A relay's rocker closes two contacts by pushing on their flexible leaves. We need the spring between rocker and leaves that turns the last of the rocker's stroke into contact force. Datum is the midpoint between the contacts on the leaves' underside; mm, forward toward the leaf tips.

- Contacts: two rivets with 2 mm shanks, 6 apart across, which pass through leaves and spring. Their tails are 3 across.
- Leaves: two separate fingers, one per contact, with tips at 10.8. Behind the contacts they bow downward from -9.
- Rocker fork: a round prong across both fingers at 8.5. With the contacts closed, its top is 0.8 below the leaves. The fork's web stands 3.4 to one side of the centre line.
- Force: about 3.3 N on each contact, because a 3 kA fault pushes each open with 2.2 N. This puts about 4.1 N on the fork; 5.2 N would overcome the magnet in the rocker, which holds it in place.

200,000 a year.

The force has to stay between two limits: enough to beat 2.2 N at each contact, and less than 5.2 N at the fork. A thin, soft spring does that best, as small errors in the stroke then change the force little. It is blanked from full-hard 301 stainless strip of 0.18 mm.

A 0.8 mm slit makes two fingers, so each contact gets its own force even if one wears more. A 1 mm bridge behind the contacts keeps them one piece, held by the contact rivets.

The fingers bend away from the leaves 2.5 mm in front of the contacts. They sit at 6 degrees on the fork; free, they are bent 6.5 degrees further, and that difference is the preload.

Overall width falls from 11 mm to 6 mm toward the tip, as the bending moment does, and clears the fork's web by 0.4 mm. Stress is highest beside the rivet tail: 2.05 N x 7 mm on a finger 5.1 mm wide gives about 520 N/mm².

The part in CadQuery (millimetres):

```python
"""Contact spring. As it sits on the fork. Free, it is bent 6.5 degrees further: 3.3 N on each contact, set before the relay's lid goes on.

The brief's datum is at (0, 7, 0.18) here: z = 0 is the spring's underside, y runs toward the leaf tips and z toward the leaves.
"""

from math import cos, radians, sin, tan
import cadquery as cq

LEAF_R = 1
LEAF_TIP = 17.8
LEAF_SLIT = 0.8
TAB_X = 14
TAB_W = 6
CONTACT_X = 7
CONTACT_PITCH = 6
CONTACT_D = 5
CONTACT_SHANK = 2
SPRING_T = 0.18
SPRING_W = 11
SPRING_BEND = 9.5
SPRING_ANGLE = 6
CONTACTS = [(s * CONTACT_PITCH / 2, CONTACT_X) for s in (-1, 1)]


def both_sides(half):
    """An outline from its right half."""
    return half + [(-x, y) for x, y in reversed(half)]


def flat_spring(thickness):
    half = [(SPRING_W / 2, CONTACT_X - CONTACT_D), (SPRING_W / 2, SPRING_BEND + 0.5), (TAB_W / 2, TAB_X), (TAB_W / 2, LEAF_TIP),
            (LEAF_SLIT / 2, LEAF_TIP), (LEAF_SLIT / 2, CONTACT_X - CONTACT_D + 1)]
    points = both_sides(half)
    blank = (
        cq.Sketch()
        .polygon(points + points[:1])
        .vertices()
        .fillet(0.35)
        .reset()
        .push(CONTACTS)
        .circle(CONTACT_SHANK / 2, mode="s")
        .reset()
    )
    return cq.Workplane("XY").placeSketch(blank).extrude(thickness)


def bent(flat, thickness, bend, angle, radius=LEAF_R):
    """A stamping bent down by an angle at y = bend."""
    outline = flat(10).translate((0, 0, -5))
    a = radians(angle)
    start = bend - (radius + thickness / 2) * tan(a / 2)
    outer = radius + thickness
    strip = (
        cq.Workplane("YZ")
        .moveTo(0, 0)
        .lineTo(0, thickness)
        .lineTo(start, thickness)
        .tangentArcPoint((start + outer * sin(a), outer * cos(a) - radius), relative=False)
        .polarLine(LEAF_TIP, -angle)
        .polarLine(thickness, -90 - angle)
        .polarLine(LEAF_TIP, 180 - angle)
        .tangentArcPoint((start, 0), relative=False)
        .close()
        .extrude(SPRING_W, both=True)
    )
    return strip.intersect(outline)


result = bent(flat_spring, SPRING_T, SPRING_BEND, SPRING_ANGLE)
```
